This arm carries a quadcopter's right front motor and folds rearward, 113° clockwise from above.

Datum: hinge axis at the eye's underside; x outward, y forward, z up.
- Post: 6.37 mm at z = 0, 6.06 at z = 14.5, between thrust faces there.
- Stops: wall at y = 7.45 from x = 13 (open); rib at x = 16, y = -4.6 (folded).
- Body floor: z = -2.5 to x = 20.
- Sprung steel nose, radius 2, z = 0.4 to 7.4, 25 N/mm, free tip 7.0 from the axis; at 145° anticlockwise from x when open, 258° folded. Hold 0.1 N m.
- Motor: base 1 mm above (115, 0, -13.3), axis leaning 10° outward; three M1.6 on a 9 mm circle.
- Foot and guard: 21.6 mm bores round the mount; upright foot screws at (113.6, ±8.1, -21.0).
- Strip 6.9 x 0.9 closes the underside, x = 4.5 to 100.
- Six wires, up to 0.9 mm, run into the body.
- Lift 1.7 N; sideways push 8 N.
- 60,000 yearly.

Glass-filled nylon is stiff and stands the rubbing steel nose; injection moulding gives the hinge, beam and motor seat in one shot.

The beam is a channel 9 mm wide with 1 mm walls, open below for the wires and the closing strip. It is 11.8 mm deep at x = 35 and 9 at x = 103. The 8 N push gives about 8 x 80/90 = 7 MPa at x = 35.

The root widens to 7.4 mm on its leading side to meet the open stop. A web backs it there, and the rest is cored.

The eye's hub follows the post's taper with 0.1 mm of play. Round it, a ring-shaped room between radii 4.35 and 6.3 lets the wires rise into the body.

The nose rides on a track of 8.2 mm radius with two notches 1.0 mm deep, into which it sinks 0.8 mm. It presses with about 11 N in a notch and 30 N on the track, so 25° flanks hold about 0.11 N m. Each notch lies one degree past its stop, which keeps the arm pressed home.

CAD program (build123d, mm):

```python
"""Right front arm. The eye's underside, z = 0 in the brief, lies at z = 68 here. x is the brief's; y points rearward in left_arm, and forward as in the brief once the last lines have mirrored it."""

import math
from collections import namedtuple
from functools import cache
from build123d import *

WALL = 1.2
ARM_WALL = 1.0
DRAFT, TAPER = 0.6, 1  # degrees, on walls and on round posts
PLAY = 0.1  # on each side of a running fit
Screw = namedtuple("Screw", "d pilot clear boss well head")
SMALL = Screw(1.4, 1.1, 1.6, 3.2, 3.1, 1.2)  # thread-forming screws and their bosses
POST_D = 6.4
Arm = namedtuple("Arm", "hinge angle fold length pod_z pod_depth rows cover_stops")
FRONT = Arm((31, -54), -35, 113, 115, 54.7, 11, [(0, 68, 80.5, 7.4), (20, 68, 80.5, 7.4), (35, 64.3, 76.1, 4.5), (103, 47.6, 56.6, 4.5), (108, 46.6, 55.6, 4.5)], (42, 90))
REAR_NECK = [(12.4, 39.5, 47.2, 4.5), (13.7, 39.2, 47, 4.5), (14.7, 38.4, 46.8, 4.5), (15.4, 37, 46.6, 4.5), (16.6, 32.3, 46.3, 4.5)]  # the rear arm's underside rounds off over an edge of the body
REAR = Arm((33, 45), 40, -127, 117.5, 20, 11, [(0, 39.5, 47.3, 4.5), *REAR_NECK, (22, 31.2, 44.8, 4.5), (36, 28.3, 43.6, 4.5), (111, 13, 24.6, 4.5)], (42, 92))
ARM_HALF, ARM_EDGE, ARM_HEEL = 4.5, 1.5, 0.6
EYE_R, EYE_HUB_R, EYE_ROOM_R = 7.5, 4.35, 6.3
EYE_H, EYE_PLAY, EYE_LEAD_R = 14.5, 0.1, 6.8  # the hub's length and its play on the post, whose taper it shares; the lead-in for the detent
COVER_T, SEAT_RIB_H = 0.9, 6.4
TRACK_R = 8.2  # the eye is thicker where the detent rides on it
ROOT_WEB, ROOT_RIB = (13.4, 14.6), 24  # a web backs the front arm's stop, a rib the shallow root of the rear arm
NOTCH_DEPTH = 0.8  # so far the nose sinks in; the V itself is 1.0 deep
NOTCH_SLOPE = 25
NOTCH_PAST = 1
LEAF_H = 7
NOSE_R = 2
SHIM_T = 1.0
WAVE_FITTED = 0.6
LEAN = 10  # the motors lean outward along their arms
POD_BORE_R = 10.8
SEAT_T = 2
FOOT_SCREW = (0, 8.1)
FOOT_BOSS_H = 2
MOTOR_D = 19
MOTOR_PCD = 9
PLANES = {"z": (Plane.XY, 1), "x": (Plane.YZ, 1), "y": (Plane.XZ, -1)}
SUB, CUT_TO = Mode.SUBTRACT, Mode.INTERSECT


def tan(degrees):
    return math.tan(math.radians(degrees))


def polar(r, degrees):
    return r * math.cos(math.radians(degrees)), r * math.sin(math.radians(degrees))


def rect(u0, u1, v0, v1, r=0):
    return [(u0, v0, r), (u1, v0, r), (u1, v1, r), (u0, v1, r)]


def flipped(corners, side):
    return [(side * p[0], *p[1:]) for p in corners]


def level(at, axis="z"):
    plane, way = PLANES[axis]
    return plane.offset(way * at)


def outline(corners, at=0, axis="z", inset=0, least=0.2):
    """A face through the corners, square to the axis, with every side moved in by inset."""
    points = [Vector(*p[:2]) for p in corners]
    sense = math.copysign(1, sum(a.cross(b).Z for a, b in zip(points, points[1:] + points[:1])))
    ends = []
    for k, corner in enumerate(corners):
        come, go = (points[k] - points[k - 1]).normalized(), (points[(k + 1) % len(points)] - points[k]).normalized()
        middle = (come + go).normalized()
        inward, turn = Vector(-middle.Y, middle.X) * sense, come.cross(go).Z * sense
        cosine = middle.dot(come)
        tip = points[k] + inward * (inset / cosine)
        r = max(corner[2] - math.copysign(1, turn) * inset, least) if len(corner) > 2 and corner[2] else 0
        reach = r * math.sqrt(1 - cosine ** 2) / cosine
        ends.append((tip - come * reach, tip + inward * math.copysign(r / cosine - r, turn), tip + go * reach))
    edges = []
    for before, (start, middle, end) in zip(ends[-1:] + ends[:-1], ends):
        edges.append(Edge.make_line(before[2], start))
        if (end - start).length > 1e-6:
            edges.append(Edge.make_three_point_arc(start, middle, end))
    return level(at, axis) * Face(Wire(edges))


def pad(corners, start, end, axis="z", inset=0, draft=DRAFT, true_at=None, mode=Mode.ADD):
    """Extrudes an outline from start to end, narrowing by the draft; it has its drawn size at true_at."""
    way = math.copysign(1, end - start)
    inset += 0 if true_at is None else (start - true_at) * way * tan(draft)
    plane = level(start, axis)
    along = plane.z_dir * PLANES[axis][1] * way
    solid = Solid.extrude(outline(corners, start, axis, inset, 0.2 + abs((end - start) * tan(draft))), along * abs(end - start))
    if draft:
        sides = [face for face in solid.faces() if abs(face.normal_at().dot(along)) < 0.5]
        solid = solid.draft(sides, Plane(plane.origin, z_dir=along), draft)
    add(solid, mode=mode)


def peg(spots, d, start, end, axis="z", draft=TAPER, mode=Mode.ADD):
    """Round posts from start to end, d across at the start."""
    length, plane = abs(end - start), level(start, axis)
    along = plane.z_dir * PLANES[axis][1] * math.copysign(1, end - start)
    feet = [Plane(plane.from_local_coords(spot), z_dir=along) for spot in spots]
    add([Solid.make_cone(d / 2, d / 2 - length * tan(draft), length, foot) if draft else Solid.make_cylinder(d / 2, length, foot) for foot in feet], mode=mode)


def hole(spots, d, start, end, axis="z", draft=0):
    peg(spots, d, start, end, axis, draft, SUB)


def turned(profile, plane=Plane.XZ, mode=Mode.ADD):
    """Revolves an outline (radius, height) about the second axis of the plane."""
    face = plane * outline(profile)
    revolve(face, Axis(plane.origin, plane.y_dir), mode=mode)


def on_rows(arm, r, column):
    a, b = next((a, b) for a, b in zip(arm.rows, arm.rows[1:]) if r <= b[0] or b is arm.rows[-1])
    return a[column] + (b[column] - a[column]) * (r - a[0]) / (b[0] - a[0])


def pod_place(arm):
    return Location((arm.length, 0, arm.pod_z), (0, LEAN, 0))


def leaf_z(arm):
    return arm.rows[0][1] + 0.4


def washer_z(arm):
    return arm.rows[0][1] - SHIM_T - WAVE_FITTED


CHANNEL = ARM_HALF - ARM_WALL
MOTOR_SCREWS = [polar(MOTOR_PCD / 2, 120 * k) for k in range(3)]
WIRE_HOLE = rect(-9.3, -6, -2.2, 2.2, 0.8)


def beam_section(row, inset):
    """The arm's outside at a row; with inset, the channel in it, which is open below."""
    r, low, top, lead = row
    low, lean, edge = low - 2 * bool(inset), (top - low) * tan(1), ARM_EDGE - inset / 2
    lead = ARM_HALF if inset else lead
    half = lambda w: [(w - inset - ARM_HEEL, low), (w - inset, low + ARM_HEEL), (w - inset - lean, top - inset - edge), (w - inset - lean - edge, top - inset)]
    return outline([*half(ARM_HALF), *flipped(half(lead), -1)[::-1]], r, "x")


def seat_cone(grow):
    """The room for the motor above its seat."""
    with BuildPart() as cone:
        peg([(0, 0)], 2 * (MOTOR_D / 2 + 0.3 + grow), SEAT_T / 2 - grow, 14, draft=-LEAN - 2)
    return cone.part


@cache
def arm_channel(arm_name, inset=ARM_WALL):
    arm = ARMS[arm_name]
    rows = [(EYE_HUB_R - 1.2, *arm.rows[0][1:]), *arm.rows[1:-1], (arm.length, *[on_rows(arm, arm.length, k) for k in (1, 2, 3)])]
    with BuildPart() as channel:
        loft([beam_section(row, inset) for row in rows], ruled=True)
        hole([(0, 0)], 2 * (EYE_HUB_R + inset - ARM_WALL), arm.rows[0][1] - 3, arm.rows[0][2], draft=-DRAFT)
        add(pod_place(arm) * seat_cone(inset + 0.4 if inset == ARM_WALL else 0.9), mode=SUB)
    return channel.part


@cache
def eye_room(arm_name):
    """The ring-shaped room in the eye, through which the wires rise into the body."""
    _, low, top, _ = ARMS[arm_name].rows[0]
    with BuildPart() as room:
        peg([(0, 0)], 2 * EYE_ROOM_R, top + 0.5, low + 1.5)
        hole([(0, 0)], 2 * EYE_HUB_R, low, top + 1, draft=DRAFT)
        pad(rect(0, EYE_R, -2.6, 2.6), low, top + 1, true_at=top, mode=SUB)  # here the arm's back runs into the hub
    return room.part


ARMS = {"front": FRONT, "rear": REAR}


def foot_screws(arm):
    """Where the foot's two screws enter the arm, in the arm's coordinates."""
    return [(pod_place(arm) * Pos(FOOT_SCREW[0], side * FOOT_SCREW[1], WALL + FOOT_BOSS_H - arm.pod_depth)).position for side in (1, -1)]


def eye(r, low, top):
    """A drum whose lower edge is chamfered."""
    turned([(0, low), (EYE_LEAD_R, low), (r, low + ARM_HEEL), (r - (top - low) * tan(DRAFT), top), (0, top)])


def notch(angle):
    """The V in which the detent's nose rests."""
    apex = TRACK_R - NOTCH_DEPTH + NOSE_R - NOSE_R / math.cos(math.radians(NOTCH_SLOPE))
    corners = [Vector(apex + abs(v) * tan(NOTCH_SLOPE), v).rotate(Axis.Z, angle) for v in (0, -3, 3)]
    return [(p.X, p.Y) for p in corners]


@cache
def left_arm(arm_name):
    arm = ARMS[arm_name]
    _, low, top, lead = arm.rows[0]
    pod, r = pod_place(arm), POD_BORE_R - PLAY
    with BuildPart() as seat:  # motor seat, which centres the foot below it and the ring above it
        turned([(0, -SEAT_T / 2), (r - 0.22, -SEAT_T / 2), (r, 0), (r - 0.22, SEAT_T / 2), (0, SEAT_T / 2)])
    with BuildPart() as corbel:  # fills the beam's chamfers under the seat
        add(pod * Pos(0, 0, -2) * Cylinder(r - 0.3, 3, mode=Mode.PRIVATE))
        pad(rect(0, arm.rows[-1][0], -ARM_HALF, ARM_HALF), arm.pod_z + 5, arm.pod_z - 5, inset=0.08, draft=0, mode=CUT_TO)
    with BuildPart() as brace:  # leaves the wires their way
        if arm is FRONT:
            pad(rect(*ROOT_WEB, -ARM_HALF, ARM_HALF), top, low + 5.4, true_at=top - 3)
        else:
            pad(rect(0, ROOT_RIB, -0.6, 0.6), top, low + COVER_T, true_at=low + 4)
        add(arm_channel(arm_name, ARM_WALL / 2), mode=CUT_TO)
    notches = sorted(180 - arm.angle - turn for turn in (0, arm.fold))
    notches = notches[0] - NOTCH_PAST, notches[1] + NOTCH_PAST
    with BuildPart() as track:
        eye(TRACK_R, low, leaf_z(arm) + LEAF_H - 0.4)
        pad([(0, 0), *[polar(20, a) for a in (notches[0] - 18, sum(notches) / 2, notches[1] + 18)]], low, top, mode=CUT_TO)
    with BuildPart() as part:
        loft([beam_section(row, 0) for row in arm.rows], ruled=True)
        add(track.part)
        add(corbel.part)
        add(pod * seat_cone(0), mode=SUB)
        eye(EYE_R, low, top)
        peg([(0, 0)], 2 * EYE_HUB_R, low, low + EYE_H, draft=DRAFT)
        add(arm_channel(arm_name), mode=SUB)
        add(pod * seat.part)
        add(brace.part)
        for x in arm.cover_stops:
            peg([(x, 0)], 1.8, on_rows(arm, x, 2) - 0.6, on_rows(arm, x - 0.8, 1) + COVER_T)  # the cover is welded down to these
        for p in foot_screws(arm):  # each wall of the beam runs on under the seat to a boss of the foot
            start, end = Vector(arm.rows[-1][0] - 1.3, math.copysign(CHANNEL + ARM_WALL / 2, p.Y)), Vector(p.X, p.Y)
            half = (end - start).normalized().rotate(Axis.Z, 90) * 0.55
            with BuildPart(mode=Mode.PRIVATE) as rib:
                pad([(q.X, q.Y) for q in (start - half, end - half, end + half, start + half)], arm.pod_z + 3, arm.pod_z - SEAT_RIB_H, true_at=arm.pod_z)
                split(bisect_by=Plane(pod), keep=Keep.BOTTOM)
            add(rib.part)
            peg([(p.X, p.Y)], SMALL.boss, p.Z, arm.pod_z + 0.2, draft=-TAPER)
            hole([(p.X, p.Y)], SMALL.pilot, p.Z, p.Z + 4.3)
        hole([tuple((pod * Pos(x, y)).position)[:2] for x, y in MOTOR_SCREWS], 2.1, arm.pod_z - 3, arm.pod_z + 3)
        hole([(arm.length + x, y) for x, y in ((0, 0), polar(7.2, 52), polar(7.2, -52))], 4, arm.pod_z - 3, arm.pod_z + 3)  # for the shaft's end, and for air
        pad([(arm.length + u, v, k) for u, v, k in WIRE_HOLE], arm.pod_z + 3.6, arm.pod_z - 2, draft=0, mode=SUB)
        add(eye_room(arm_name), mode=SUB)
        hole([(0, 0)], POST_D + EYE_PLAY, washer_z(arm), low + EYE_H, draft=DRAFT)
        hole([(0, 0)], POST_D + 0.7, low, low + 0.4, draft=45)
        for angle in notches:
            pad(notch(angle), top + 1, low - 1, true_at=low + LEAF_H / 2, mode=SUB)
        for start, end in ((8, ROOT_WEB[0]), (ROOT_WEB[1], 22)) if arm is FRONT else ():
            pad(rect(start, end, WALL - lead, -ARM_HALF), low - 1, top - 3, mode=SUB)  # cores the wide root
    return part.part


arm_name = "front"

with BuildPart() as part:
    add(left_arm(arm_name))
    mirror(about=Plane.XZ, mode=Mode.REPLACE)

result = part.part
```
